- Job: one of two parallel bars that hold a sprung drive unit in the welded frame of a 3 t driverless vehicle.
- Datum: the drive unit's vertical axis, and the underside of its top plate as height 0.
- The top plate is 20 mm thick and 550 mm long, centred on the axis. It lies on the bar and has 13.5 mm holes at ±75 and ±225 mm along it.
- The bar ends against two upright steel faces, 400 mm to one side of the axis and 330 mm to the other.
- All four bars in a vehicle must carry their plates level, because guide posts hang from them and must be parallel.
- Load: up to 7.5 kN upward on each bar, from springs and drive pull.
- Room: moving springs pass 28 mm inboard of the hole line; a moving plate rises to 90 mm below height 0.
- 160 a year.

The plate pulls upward, so the bar is a beam in bending with threads in its top. I saw it from 30 x 80 S355 flat bar, 730 mm long, to be welded in at both ends. The 30 mm width clears the springs by 13 mm and leaves 9 mm of metal each side of an M12 thread.

Taken as simply supported with the load in the middle, it sees 7.5 kN x 730 / 4 = 1.37 kN m. At a threaded hole the section modulus is about 20,700 mm³, which gives 66 N/mm².

Welding pulls bars out of level. The top therefore carries 3 mm of stock that is milled away over the plate's length once the frame is welded, on all four bars in one set-up. The cut has round ends and runs 13 to 20 mm past each end of the plate. The four M12 holes, 28 mm deep, are tapped after that.

The part in CadQuery (millimetres):

```python
"""Drive bearer, as milled and tapped in the frame. x = 0 is its hole line, y = 0 lies level with the drive unit's axis, and z = 0 is the unmilled top, 3 above the brief's height 0."""

import cadquery as cq

PLATE = 10  # thickness of the bulkhead, the upright face 330 from the axis
BEAM_W = 100
CROSS_Y = 350  # inner face of the cross beams
BULKHEAD_Y = 1190
DRIVE_BEARER = (30, 80)
BRIDGE_SEAT = (40, 3)  # width and depth of the cut; the four bearers are milled level after welding, so that the posts hang parallel
UNIT_Y = 850
END_TAP = 28
BRIDGE = (800, 550)
BRIDGE_BOLT_Y = (-225, -75, 75, 225)

DRIVE_BEARER_Y = (CROSS_Y + BEAM_W - UNIT_Y, BULKHEAD_Y - PLATE - UNIT_Y)

# Tapped holes are drawn at the thread's major diameter.
result = (
    cq.Workplane("XY", origin=(0, DRIVE_BEARER_Y[0], -DRIVE_BEARER[1]))
    .box(DRIVE_BEARER[0], DRIVE_BEARER_Y[1] - DRIVE_BEARER_Y[0], DRIVE_BEARER[1], centered=(True, False, False))
    .faces(">Z")
    .workplane(origin=(0, 0, 0))
    .slot2D(BRIDGE[1] + BRIDGE_SEAT[0], BRIDGE_SEAT[0], 90)
    .cutBlind(-BRIDGE_SEAT[1])
    .faces(">Z[-2]")
    .workplane(origin=(0, 0, 0))
    .pushPoints([(0, y) for y in BRIDGE_BOLT_Y])
    .hole(12, END_TAP)
)
```
